Between a robot arm's upright base joint and its first tilting joint sits a hollow link, 20 a year, painted for damp air and loaded with up to 107 N m. From the base joint's seam on its axis, z up, in mm: below, an output flange 70 across ends at z 9.5, with twelve M2.5 radial threads at z 6.5 from 15°, over a base tube 80 across. The tilting axis lies along x at z 100.5; its joint module, 70 across and 74 deep, enters from a mouth at x 12, stops 28.5 inside on a face with three small screw heads, one of them lowest, and has M2.5 radial threads 6 inside, every 30° from 15° off straight down. Leads need 10 behind the module, and the next link swings 130° each way beside the mouth: from x 12.5 outward up to 48 from the tilting axis, and farther out reaching back to x -35.

This is a curved hollow shell with two precise mouths. At 20 a year a sand casting on a core suits it, with only the mouths milled and the screw holes drilled.

Walls are 3.5 mm, set by casting rather than load. The neck is an oval about 56 by 72 mm, where 107 N m gives roughly 11 MPa.

The barrel is 78 mm across with a domed end at x -77.5, which leaves 12 mm behind the module for leads. Halfway up, the neck's front is set back behind x 0, so the next link can swing down past it.

The foot takes all twelve screws. The barrel takes ten, because the foot blocks the driver at the lowest two. The neck's hollow cuts away about the lowest third of the module's stop face, so the lowest screw head hangs free there; two reliefs in the rest take the other heads and clock the module. Both mouths are chamfered as lead-ins.

The model, in build123d:

```python
"""Shoulder: a foot on a roll joint's output, a neck, and the barrel round a pitch joint."""

import math
from functools import cache
from typing import NamedTuple
from build123d import *

SHOULDER_HEIGHT = 240.5
BASE_HEIGHT = 140
GAP = 0.5  # between two links
SCREW_ROW = 6  # radial screws, from the end of each link
FOOT_SHADOW = 30  # degrees to each side in which a barrel looks at its own foot
REDUCER_FRONT, FLANGE_FACE = 3.5, 9.5
GEAR_SETS = {20: (51, 29), 17: (43, 26.5), 14: (36, 23.5)}  # pitch circle and length of the full-length, hat-shaped strain wave set of each size
HOUSING_FLANGE, HOUSING_FRONT, SEAL = 3, 1.5, 2  # thickness of the motor housing's flange, its wall before the windings and its seal
SEAL_GAP = 0.5  # between the seal and the front bearing's turning ring
WINDING = 2.5
SHOULDER_STEP, SHOULDER_LONG, SCREW_RELIEF = 2, 4, 6  # the shoulder in a shell that a module stops on, and the reliefs in it
HOUSING_WALL = 1.8
THIN_BEARING = 4
CAM_KEY = 6
CHAMBER = 12
AXIAL_SCREWS = range(0, 360, 60)  # degrees
DOWELS = (90, 270)
ENCODER_GAP = 0.5
SHAFT_TAIL = 8  # of the motor shaft, behind the rear housing's face
CLOSE_FIT = 0.02


class Module:
    """One size of joint module. Ear: thread and radius of the link's screws, the link's web, its dowels' length, and the leads' height over the flange."""

    def __init__(self, name, d, gear, ratio, torque, peak, speed, stack, rotor, shaft, bearing, board, ear):
        self.name, self.gear, self.ratio, self.torque, self.peak, self.speed = name, gear, ratio, torque, peak, speed
        self.r, self.stack, self.rotor, self.shaft, self.bearing = d / 2, stack, rotor / 2, shaft / 2, (bearing + CLOSE_FIT) / 2
        self.board, self.brake = board / 2, d > 50
        self.kit = "Large" if self.brake else "Small"  # the two larger sizes share bearings, brakes, boards and covers
        self.tube, self.barrel, self.stator = self.r + 5, self.r + 4, self.r - 6
        self.body = self.stator + HOUSING_WALL
        self.teeth, self.reducer_back = GEAR_SETS[gear][0] / 2, REDUCER_FRONT - GEAR_SETS[gear][1]
        self.seat, self.wall = self.reducer_back - HOUSING_FLANGE, self.reducer_back - HOUSING_FRONT
        self.collar = SHOULDER_LONG - self.seat  # length of the thick ring that holds it
        self.bearing_front = self.wall + THIN_BEARING - 0.5  # front bearing and seal lie inside the flexspline
        self.seal_at = self.bearing_front + SEAL_GAP
        self.nose, self.stack_front = self.seal_at + SEAL + 1, self.wall - WINDING - 1
        self.stack_end, self.spacer = self.stack_front - stack, 6.5 if self.brake else 4
        self.rear = self.stack_end - self.spacer  # front face of the rear housing
        self.shaft_end, self.board_at = self.rear - SHAFT_TAIL, self.rear - CHAMBER
        self.encoders, self.cover = self.board_at + ENCODER_GAP, 5 if self.brake else 7
        self.key, self.key_at = (18, self.stack_end + 3) if self.brake else (CAM_KEY, self.stack_end + 6)
        self.housing_circle, self.flange_circle, self.gear_pin_circle = self.r - 2.2, self.r - 3.5, self.r - 3.2
        self.relief_circle = self.r - 0.2 - SCREW_RELIEF / 2
        self.link_screw, self.link_circle, self.web, self.dowel_long, self.cable_loop = ear
        self.link_screws = [a for a in range(0, 360, 30) if a not in DOWELS] if self.brake else AXIAL_SCREWS
        self.dowel_circle = self.link_circle if self.brake else self.link_circle - 2
        step = 30 if self.brake else 60  # degrees
        self.radial_screws, self.gear_pins = range(step // 2, 360, step), range(30 if self.brake else 15, 360, 120)
        self.board_circle, self.chamber = self.board - 2.8, self.board - 5
        self.lead, self.lead_at = (1.9, 21.7) if self.brake else (1.4, 15)  # a motor lead of 1 or 0.5 mm2, and where it passes the rear housing
        self.lead_pad = self.chamber - 2


LARGE = Module("Large", d=70, gear=20, ratio=100, torque=60, peak=107, speed=180, stack=18, rotor=40, shaft=20, bearing=27, board=54, ear=(4, 22.5, 6, 12, 13))
WALL = 3.5
BARREL_EDGE = 9
DOME = 250
RUN_OUT = 20  # a link's surface runs on straight past its seam, and is cut there


class Link(NamedTuple):
    """A cast link. Rows: height, back, front, half width, fullness behind and in front (2 is an ellipse)."""

    roll: Module
    pitch: Module
    length: float  # between the pitch axis and the roll joint's seam
    seam: float  # of the pitch joint, from the roll axis
    end: float  # the barrel's closed end, or the ear's face
    rows: tuple


SHOULDER = Link(LARGE, LARGE, SHOULDER_HEIGHT - BASE_HEIGHT, 12, -77.5, (
    (GAP, -40, 40, 40, 2, 2), (13, -40, 40, 40, 2, 2), (23, -42, 32, 38, 2, 2), (35, -49, 12, 36, 2.1, 2.2), (48, -59, -3, 36, 2.3, 2.3),
    (60, -67, -6, 36, 2.6, 2.2), (72, -72, 0, 37, 3, 2.2), (88, -75, 3, 38, 3.6, 2.4), (100, -75, 2, 38, 4, 2.6)))
UP = (Align.CENTER, Align.CENTER, Align.MIN)
CLEAR = {2: 2.2, 2.5: 2.7, 3: 3.4, 4: 4.5, 5: 5.5, 6: 6.6}
X = Vector(1, 0, 0)
Z = Vector(0, 0, 1)


class Drilled(NamedTuple):
    """A hole: its mouth, direction, diameter and the depth of that diameter."""

    at: tuple
    along: Vector
    d: float
    depth: float
    thread: float = 0
    thread_depth: float = 0
    sink: float = 0
    reamed: bool = False
    fine: float = 0


def polar(r, angle, z=0):
    return Vector(r * math.cos(math.radians(angle)), r * math.sin(math.radians(angle)), z)


def outline(points, plane=Plane.XY):
    """A sketch through corners (x, y) or (x, y, radius)."""
    with BuildSketch(plane) as sketch:
        with BuildLine():
            Polyline(*[p[:2] for p in points], close=True)
        make_face()
        for x, y, radius in (p for p in points if len(p) == 3):
            fillet(sketch.vertices().sort_by_distance((x, y, 0))[0], radius)
    return sketch.sketch


def turned(points, mode=Mode.ADD):
    """Revolves corners (radius, z) about z."""
    revolve(outline(points, Plane.XZ), Axis.Z, mode=mode)


def disc(r, low, high, plane=Plane.XY, at=(0, 0), mode=Mode.ADD):
    """Extrudes a circle between two heights over a plane."""
    with Locations(plane.location * Pos(*at, low)):
        Cylinder(r, high - low, align=UP, mode=mode)


def bore(r, low, high, plane=Plane.XY, at=(0, 0)):
    disc(r, low, high, plane, at, Mode.SUBTRACT)


@cache
def hole_shape(d, depth, thread, thread_depth, sink):
    mouth = sink / 2 + 0.5 if sink else max(d, thread) / 2
    steps = [(d / 2, (sink - d) / 2)] if sink else [(mouth, thread_depth), (d / 2, thread_depth)] if thread else []
    with BuildPart() as hole:
        turned([(0, -0.5), (mouth, -0.5), *steps, (d / 2, depth), (0, depth + 0.3 * d)])
    return hole.part


def drill(holes):
    add([Plane(h.at, z_dir=h.along).location * hole_shape(*h[2:7]) for h in holes], mode=Mode.SUBTRACT)


def oval(z, back, front, half, full_back, full_front):
    """One section of a link."""
    middle, points = (back + front) / 2, []
    for k in range(24):
        c, s, _ = polar(1, 15 * k)
        n = full_front if c > 0 else full_back
        r = (abs(c) ** n + abs(s) ** n) ** (-1 / n)
        points.append(Vector(middle + (front - middle) * r * c, half * r * s, z))
    return Face(Wire([Edge.make_spline(points, periodic=True, parameters=list(range(25)))]))


def ovals(rows, low, high, wall=0):
    """Sections at even steps on smooth curves through the rows; with a wall, those of the room inside."""
    rates = [[(v - u) / (b[0] - a[0]) for u, v in zip(a, b)] for a, b in zip(rows, rows[1:])]
    slopes = [rates[0], *([2 * p * q / (p + q) if p * q > 0 else 0 for p, q in zip(a, b)] for a, b in zip(rates, rates[1:])), rates[-1]]

    def row(z):
        if not rows[0][0] <= z <= rows[-1][0]:
            return [z, *rows[0 if z < rows[0][0] else -1][1:]]
        k = max(j for j in range(len(rows) - 1) if j == 0 or rows[j][0] <= z)
        h = rows[k + 1][0] - rows[k][0]
        t = (z - rows[k][0]) / h
        return [(1 + 2 * t) * (1 - t) ** 2 * a + t * (1 - t) ** 2 * h * p + t * t * (3 - 2 * t) * b + t * t * (t - 1) * h * q
                for a, b, p, q in zip(rows[k], rows[k + 1], slopes[k], slopes[k + 1])]

    count, sections = round((high - low) / 4), []
    for k in range(count + 1):
        z, back, front, half, *fullness = row(low + (high - low) * k / count)
        inset = [wall * math.hypot(1, (b - a) / 6) for a, b in zip(row(z - 3)[1:4], row(z + 3)[1:4])]
        sections.append(oval(z, back + inset[0], front - inset[1], half - inset[2] - abs(inset[0] - inset[1]) / 3, *fullness))
    return sections


def band_holes(m, r, z, plane=Plane.XY):
    """A ring of countersunk M2.5 holes, which a band covers. A barrel has none where its own foot is in the driver's way."""
    angles = [a for a in m.radial_screws if r == m.tube or FOOT_SHADOW <= a <= 360 - FOOT_SHADOW]
    mouths = [(plane.from_local_coords(polar(r, a, z)), plane.from_local_coords((0, 0, z))) for a in angles]
    return [Drilled(mouth, (centre - mouth).normalized(), CLEAR[2.5], r - m.r + 1, sink=6) for mouth, centre in mouths]


def module_seat(m, plane):
    """The bore that takes a module. Reliefs in its shoulder take the heads of the housing's screws and clock it."""
    bore(m.r, m.seat, 1, plane)
    bore(m.r - SHOULDER_STEP, -m.collar - 1, 0, plane)
    with Locations(plane.offset(-m.collar - 0.5)), PolarLocations(m.relief_circle, len(AXIAL_SCREWS[::2])):
        Cylinder(SCREW_RELIEF / 2, m.collar, align=UP, mode=Mode.SUBTRACT)


def barrel_plane(link):
    return Plane((link.seam, 0, link.length), x_dir=-Z, z_dir=X)


def barrel(link, wall, front):
    """The barrel with its domed end; with a wall, the room inside it."""
    r, back, plane = link.pitch.barrel - wall, link.end - link.seam + wall, barrel_plane(link)
    rim = (r, back + r * r / (2 * DOME))
    with BuildSketch(Plane(plane.origin, x_dir=plane.x_dir, z_dir=-plane.y_dir)) as section:
        with BuildLine():
            Polyline((0, back), (0, front), (r, front), rim)
            TangentArc((0, back), rim, tangent=(1, 0))
        make_face()
        fillet(section.vertices().sort_by_distance((*rim, 0))[0], BARREL_EDGE - wall)
    revolve(section.sketch, Axis(plane.origin, plane.z_dir))


@cache
def barrel_link_skin(link):
    with BuildPart() as skin:
        loft(ovals(link.rows, GAP - RUN_OUT, link.rows[-1][0]))
        split(bisect_by=Plane.XY.offset(GAP))
        barrel(link, 0, 0)
    return skin.part


@cache
def barrel_link_room(link):
    with BuildPart() as room:
        loft(ovals(link.rows, FLANGE_FACE + WALL, link.length - 8, WALL))
        barrel(link, WALL, -link.pitch.collar)
        disc(link.roll.r - 4, FLANGE_FACE - 1, FLANGE_FACE + WALL + 1)
    return room.part


def barrel_link_holes(link):
    return band_holes(link.roll, link.roll.tube, GAP + SCREW_ROW) + band_holes(link.pitch, link.pitch.barrel, -SCREW_ROW, barrel_plane(link))


def lead_in(r, plane):
    """Chamfers the mouth of a bore that opens along the plane's normal."""
    with Locations(plane):
        Cone(r - 0.5, r + 1.5, 2, mode=Mode.SUBTRACT)


link = SHOULDER

with BuildPart() as shell:
    add(barrel_link_skin(link))
    add(barrel_link_room(link), mode=Mode.SUBTRACT)
    bore(link.roll.r, 0, FLANGE_FACE)
    module_seat(link.pitch, barrel_plane(link))
    lead_in(link.roll.r, -Plane.XY.offset(GAP))
    lead_in(link.pitch.r, barrel_plane(link))
    drill(barrel_link_holes(link))

result = shell.part
```
